Each axis of a stabilised camera ball has a direct-drive motor, and this is its rotating core. z runs from the output face into the motor.

In order along it:

- The driven part sits against z 0, with a pilot hole of 16.3 and clearance holes for four M3 on a 27 circle.
- Ball bearing 20 × 32 × 7, from z 7 to 14.
- Spacer ring, bore 17.1, to z 17.
- Rotor, bore 17, to z 29, glued on.
- Ball bearing 15 × 24 × 5, from z 31.5 to 36.5.
- Encoder ring, bore 15.04, to z 41.5.

A slip ring's core, 7.9 across, enters through the middle, and leads follow it. In the pan axis the ball hangs from this part: 76 N at 3.5 g, pulling toward the output. Peak torque is 0.28 N m. Bearings must sit without play on their seats; a shim behind the second one leaves the shaft up to 0.05 of end room. Two per aircraft, 60 a year.

All seats must share one axis, so I turn the shaft from bar. 7075-T6 keeps its small threads and thin steps sound, and it is light.

The diameters fall from the flange inward, so every part slides on from one end. A flange, 35 across and 5 thick, carries four M3 threads, with a 16 mm pilot in front. A 22.6 mm shoulder backs the first bearing. Its seat is 20.01 for a light press and ends at z 13.7, 0.3 short of the bearing's face, so that the spacer clamps the ring and not the shaft. The ring may be 0.12 under its width of 7: with a seat only 0.1 short, the spacer would then meet the shaft first, while 0.3 still leaves a gap of 0.18.

A circlip groove, 16.2 across and 1.1 wide, lies right behind the rotor. The clip holds the stack together and carries the 76 N. The second bearing's seat is 15.01. An 8 mm bore runs through for slip ring and leads.

CAD program (build123d, mm):

```python
"""Motor shaft."""

from types import SimpleNamespace as Sizes
from build123d import *

ADD = Mode.ADD
CUT = Mode.SUBTRACT
LEAD_IN = 0.3  # chamfer on turned ends and bores
SHAFT_OUT, SHAFT_BORE = (-2, (16, 0), (35, 5), (22.6, 7), (20.01, 13.7), (16.97, 31.5), (15.01, 41.5)), (-2, (8, 41.5))
CIRCLIP = Sizes(z=29, t=1, groove=16.2, wide=1.1, band=2.3, lug=3.8, gap=3.3)  # DIN 471, 17 x 1: the turret hangs on it
OUTPUT_CIRCLE = 27


def oblong(x, y, w, h):
    return [(x - w / 2, y - h / 2), (x + w / 2, y - h / 2), (x + w / 2, y + h / 2), (x - w / 2, y + h / 2)]


def spin(profile, mode=ADD):
    """A closed profile of (r, z), revolved about z."""
    with BuildSketch(Plane.XZ) as half:
        with BuildLine():
            Polyline(*profile, close=True)
        make_face()
    revolve(half.sketch, Axis.Z, mode=mode)


def stepped(steps, way):
    """(r, z) along steps (first z, (d, to z), ...), with a lead-in on each free corner; way is 1 outside and -1 in a bore."""
    z, rows, points = steps[0], steps[1:], []
    for k, (d, end) in enumerate(rows):
        free = [not 0 <= j < len(rows) or way * (d - rows[j][0]) > 0 for j in (k - 1, k + 1)]
        points += [(d / 2 - way * LEAD_IN, z), (d / 2, z + LEAD_IN)] if free[0] else [(d / 2, z)]
        points += [(d / 2, end - LEAD_IN), (d / 2 - way * LEAD_IN, end)] if free[1] else [(d / 2, end)]
        z = end
    return points


def turned(outside, inside=None):
    spin(stepped(outside, 1) + (stepped(inside, -1)[::-1] if inside else [(0, outside[-1][1]), (0, outside[0])]))


with BuildPart() as shaft:
    turned(SHAFT_OUT, SHAFT_BORE)
    spin(oblong(CIRCLIP.groove / 2 + 1, CIRCLIP.z + CIRCLIP.t - CIRCLIP.wide / 2, 2, CIRCLIP.wide), CUT)
    with PolarLocations(OUTPUT_CIRCLE / 2, 4, 45):
        Hole(1.5)  # M3

result = shaft.part
```
